- Underside of a quadcopter's folding arm, and the leg it lands on.
- Datum: rotor axis; z = 0 at the pod's foot, 18.5 mm above the ground; y along the arm.
- Arm: joins at z = 2.7; pod radius 6.3, with a rebate for a locating lip of radius 5.8. Pilot holes for 1.4 mm screws at (0, −7.5), (5.0, 7.2) and (1.6, 32.5). A slot at (2.2, 43.6), 1.96 across and 2.26 along the arm, is 1.4 deep.
- Lower bush: 3.0 across, from z = 0.5 to 2.0. Motor: 6 mm across, axis z = 4.6, y = 7.4 to 22.4.
- Hinge at (−3.1, 45.6): 4.8 mm boss, floor at z = 1.45. A sprung bump, radius 0.9, enters the root by 0.55 when stowed (at 180°) and open (110° further, clockwise).
- Stowed, the body lies at x = −3.5 and y = 3.6 beside the leg's toes. Higher up, from z = −13.5 to −8.5, a lug on the body comes to x = −2.89 and y = 2.69.
- Hard landing on one leg: 6 N.
- Needed: 100,000 a year.

Cover and leg are one ABS moulding, which saves a joint exactly where landings load it.

The leg is 5.4 mm wide, two tapered fins with a web between them. That gives it width without a thick core that would sink in the mould. Stowed, it stays about 1 mm off the body at the toes but only 0.3 mm off the body's lug. It reaches the ground at z = −18.5.

Round the pod a 0.6 mm lip enters the arm and lines up the two bushes. The lip alone would let the cover turn, so a 1.9 mm peg near the hinge stands in the arm's slot: close across the arm, free along it. Three screws hold the rest, with their heads sunk from below.

The root's underside is at z = 1.5, 0.05 mm over its floor, and turns on the boss in a 4.92 mm bore. Two notches with 45° flanks take the bump and let it ride out again. The open one lies 2.5° beyond the arm's travel, so the spring keeps pressing the arm open.

CAD program (build123d, mm):

```python
"""Front cover right."""

import functools
import math
from build123d import *

WALL = 1.0
RIB = 1.2
DRAFT = 1.0
LEAST_DRAFT = 0.6
GRIP = 0.04
PLAY = 0.2
CLOSE_PLAY = 0.12
CLEAR = 1.6
HEAD_ROOM = 3.0
POD_R = 6.3
SEAM = 2.7
ARM_HALF = 4.2
ARM_BOTTOM = 0.4
ARM_WALL = 1.1
FRONT_Z = 18.5
FRONT_LENGTH = 45.6
FRONT_CRANK = 3.1
FRONT_OPEN = 110
REAR_LENGTH = 45.2
REAR_SLANT = 2
REAR_OPEN = 132
ROOT_R, ROOT_BOTTOM, ROOT_RELIEF = 4.5, 1.5, 8.6
FRONT_ROOT_TOP, REAR_ROOT_TOP = 5.1, 7.15
FRONT_STEP, REAR_STEP = (5.8, 9.8), (5.4, 5.4)  # from the hinge to the thick part: outer side, inner side
LUGS = [(0, -7.5), (5.0, 7.2)]
COVER_LUG_D = 3.4
LUG_BOTTOM = 1.5
REGISTER_R, REGISTER_HEIGHT = 5.8, 0.6  # a lip round the pod's cover enters the arm, and lines the two bushes up
ROOT_SCREW = (1.6, 32.5)
ROOT_PEG_AT = (2.2, 43.6)
ROOT_PEG = (1.9, 1.3)
LEG_HALF, LEG_FRONT, LEG_TOP_BACK, LEG_FOOT_BACK = 2.7, 2.5, -4.6, 0.0
HINGE_BOSS = 4.8
BUMP_R = 0.9
BUMP_DEPTH = 0.55
NOTCH_FLANK = 45
DETENT_PRELOAD = 2.5
MOTOR_D = 6.0
MOTOR_Z = 4.6
SADDLES, COVER_TAB_Y = (11.7, 18.5), 25.2
SHAFT_D = 1.5
BUSH_D, BUSH_LENGTH, BUSH_Z, BUSH_PROUD = 3.0, 1.5, (0.5, 6.3), 0.25
SIDES = (1, -1)
ALONG_X = Plane.YZ  # outline in (y, z)
ALONG_Y = Plane.XZ  # outline in (x, z); its heights run toward -y


def polar(radius, angle, about=(0, 0)):
    return about[0] + radius * math.cos(math.radians(angle)), about[1] + radius * math.sin(math.radians(angle))


def flipped(points, side=-1):
    return [(side * p[0], *p[1:]) for p in points]


def both(half):
    """A whole outline from its right half."""
    return [*half, *flipped(half)[::-1]]


def oblong(x0, x1, y0, y1, *radius):
    return [(x0, y0, *radius), (x1, y0, *radius), (x1, y1, *radius), (x0, y1, *radius)]


def centred(width, height, *radius, at=(0, 0)):
    return oblong(at[0] - width / 2, at[0] + width / 2, at[1] - height / 2, at[1] + height / 2, *radius)


def outline(points, plane=Plane.XY):
    area = sum(a[0] * b[1] - a[1] * b[0] for a, b in zip(points, [*points[1:], points[0]]))
    with BuildSketch(plane) as sketch:
        Polygon(*[p[:2] for p in (points if area > 0 else points[::-1])], align=None)
        for x, y, radius in (p for p in points if len(p) > 2):
            fillet(sketch.vertices().sort_by_distance((x, y, 0))[0], radius)
    return sketch.sketch


def prism(points, start, end, taper=DRAFT, plane=Plane.XY, edge=0):
    """An extrusion that narrows by its draft from start to end; edge chamfers the end."""
    base = Plane(plane.offset(start).origin, x_dir=plane.x_dir, z_dir=plane.z_dir * math.copysign(1, end - start))
    with BuildPart() as part:
        extrude(outline(points, plane.offset(start)), abs(end - start), dir=base.z_dir)
        if taper:
            draft(part.faces().sort_by(Axis(base.origin, base.z_dir))[1:-1], base, taper)
        if edge:
            chamfer(part.faces().sort_by(Axis(base.origin, base.z_dir))[-1].edges(), edge)
    return part.part


def turned(profile, at=(0, 0), plane=Plane.XY):
    """A profile of (radius, height) revolved about an upright axis."""
    with BuildPart() as part:
        revolve(outline(profile, Plane.XZ), Axis.Z)
    return part.part.moved(plane.location * Location((*at, 0)))


def peg(d, start, end, at=(0, 0), taper=DRAFT, plane=Plane.XY, lead=0):
    """A round boss or core pin, d across at its start; lead chamfers the end, or if negative widens the start."""
    way, tip = math.copysign(1, end - start), d / 2 - abs(end - start) * math.tan(math.radians(taper))
    foot = [(d / 2 - lead, start), (d / 2, start - way * lead)] if lead < 0 else [(d / 2, start)]
    top = [(tip, end - way * lead), (tip - lead, end)] if lead > 0 else [(tip, end)]
    return turned([(0, start), *foot, *top, (0, end)], at, plane)


def bore(d, start, end, at=(0, 0), plane=Plane.XY, lead=0):
    return peg(d, start, end, at, 0, plane, -lead)


def cut(*tools):
    for tool in tools:
        add(tool, mode=Mode.SUBTRACT)


def arm_sizes(front):
    """The hinge, the root's top, and where the thick part ends on the outer and inner side."""
    hinge = (-FRONT_CRANK, FRONT_LENGTH) if front else (0, REAR_LENGTH)
    return hinge, FRONT_ROOT_TOP if front else REAR_ROOT_TOP, [hinge[1] - s for s in (FRONT_STEP if front else REAR_STEP)]


def root_plan(front, start):
    """The root's flat plan from y = start to the round end; a front arm's is cranked."""
    hinge, _, _ = arm_sizes(front)
    if not front:
        return oblong(-ARM_HALF, ARM_HALF, start, hinge[1])
    touch = polar(ROOT_R - 0.02, 54, hinge)
    knee = touch[1] - (ARM_HALF - touch[0]) / math.tan(math.radians(54))
    return [(-ARM_HALF, start), (ARM_HALF, start), (ARM_HALF, knee, 6.5), touch, (-ARM_HALF, hinge[1])]


def register(grow=0.0):
    """The lip round the pod's cover, or its rebate in the arm. It ends short of the arm's mouth."""
    lip = peg(2 * (REGISTER_R + grow), SEAM, SEAM + REGISTER_HEIGHT + 4 * grow, lead=0.15) - peg(2 * (POD_R - WALL) - 20 * grow, SEAM + 1, SEAM, taper=0)
    return lip - prism(oblong(-8, 8, 3.4 + 6 * grow, 8), SEAM + 1, SEAM)


def detent_notch():
    """A vee that the bump fills, on the root's +x side. Its flanks let the bump ride out."""
    radius, slope = BUMP_R + 0.03, math.tan(math.radians(NOTCH_FLANK))
    apex = ROOT_R - BUMP_DEPTH + BUMP_R - radius / math.cos(math.radians(NOTCH_FLANK))
    return prism([(apex, 0, radius), (apex + 2 * slope, -2), (apex + 2 * slope, 2)], 0, SEAM, 0)


def leg():
    """Two tapered fins, and a web between them that stops short of the toes."""
    with BuildPart() as part:
        add(prism([(LEG_FRONT, 0.1), (LEG_TOP_BACK, 0.1), (LEG_FOOT_BACK, -FRONT_Z, 0.6), (LEG_FRONT - 0.35, -FRONT_Z, 0.6)], -LEG_HALF, LEG_HALF, 0, ALONG_X))
        add(prism(centred(2 * LEG_HALF, 14), 0.1, -FRONT_Z - 0.1, LEAST_DRAFT), mode=Mode.INTERSECT)
        cut(prism(centred(2 * LEG_HALF - 2.2, 16), -FRONT_Z - 0.1, 0.2, LEAST_DRAFT))
        add(prism(oblong(0.8 - LEG_HALF, LEG_HALF - 0.8, LEG_FRONT - 1.65, LEG_FRONT - 0.35), 0.1, 1.5 - FRONT_Z, LEAST_DRAFT))
    return part.part


@functools.cache
def arm_cover(front):
    hinge, _, _ = arm_sizes(front)
    end = hinge[1] - ROOT_RELIEF
    with BuildPart() as part:
        add(prism(both([(ARM_HALF - 1.0, ARM_BOTTOM), (ARM_HALF - 0.02, ARM_BOTTOM + 1.0), (ARM_HALF, SEAM)]), 0, -end, 0, ALONG_Y))
        add(prism(root_plan(front, end - 1), SEAM, ROOT_BOTTOM))
        add(peg(2 * ROOT_R, SEAM, ROOT_BOTTOM, hinge))
        add(turned([(0, 0), (POD_R - 0.1, 0, 0.6), (POD_R, SEAM), (0, SEAM)]))
        for at in LUGS:
            add(peg(COVER_LUG_D, SEAM, LUG_BOTTOM, at))
        cut(peg(2 * (POD_R - WALL), SEAM, WALL))
        cut(prism(both([(2.3, ARM_BOTTOM + ARM_WALL), (ARM_HALF - ARM_WALL, SEAM - 0.4), (ARM_HALF - ARM_WALL, SEAM)]), -3, 1.2 - end, 0, ALONG_Y))
        add(register())
        add(peg(BUSH_D + 2 * WALL + 0.2, WALL, BUSH_Z[0] + BUSH_LENGTH - BUSH_PROUD))
        cut(bore(BUSH_D - GRIP, BUSH_Z[0] + BUSH_LENGTH - BUSH_PROUD, BUSH_Z[0], lead=0.2), bore(SHAFT_D + 0.3, 0, SEAM))
        for y in SADDLES:  # the motor's saddles
            add(prism(centred(2 * (ARM_HALF - ARM_WALL) + 0.2, RIB, at=(0, y)), ARM_BOTTOM + 0.6, SEAM, LEAST_DRAFT))
            cut(bore(MOTOR_D + PLAY - 0.02, 1 - y, -1 - y, (0, MOTOR_Z), ALONG_Y))
        for s in SIDES:  # they rise between the arm's walls and locate the cover
            add(prism(centred(RIB, 2, at=(s * (ARM_HALF - ARM_WALL - RIB / 2 - 0.05), COVER_TAB_Y)), ARM_BOTTOM + 0.6, SEAM + 0.7, LEAST_DRAFT))
        cut(*[bore(HEAD_ROOM - 0.1, 0, LUG_BOTTOM, at) for at in LUGS], *[bore(CLEAR, 0, SEAM, at) for at in LUGS], bore(HINGE_BOSS + CLOSE_PLAY, ROOT_BOTTOM, SEAM, hinge))
        stowed, travel = (180, FRONT_OPEN) if front else (180 - REAR_SLANT, REAR_OPEN)
        for angle in (stowed, stowed - travel - DETENT_PRELOAD):  # detent notches for stowed and open
            cut(detent_notch().moved(Location((*hinge, 0), (0, 0, angle))))
        if front:
            add(leg())
            add(peg(HEAD_ROOM + 1.8, ARM_BOTTOM + 1.0, SEAM, ROOT_SCREW))
            cut(peg(HEAD_ROOM - 0.1, 0, LUG_BOTTOM, ROOT_SCREW), bore(CLEAR, 0, SEAM, ROOT_SCREW))
            add(peg(ROOT_PEG[0], SEAM, SEAM + ROOT_PEG[1], ROOT_PEG_AT, 0, lead=0.3))
    return part.part


part = arm_cover(True)
hand = 1

with BuildPart() as piece:
    add(part)
    if hand < 0:
        mirror(about=Plane.YZ, mode=Mode.REPLACE)

result = piece.part
```
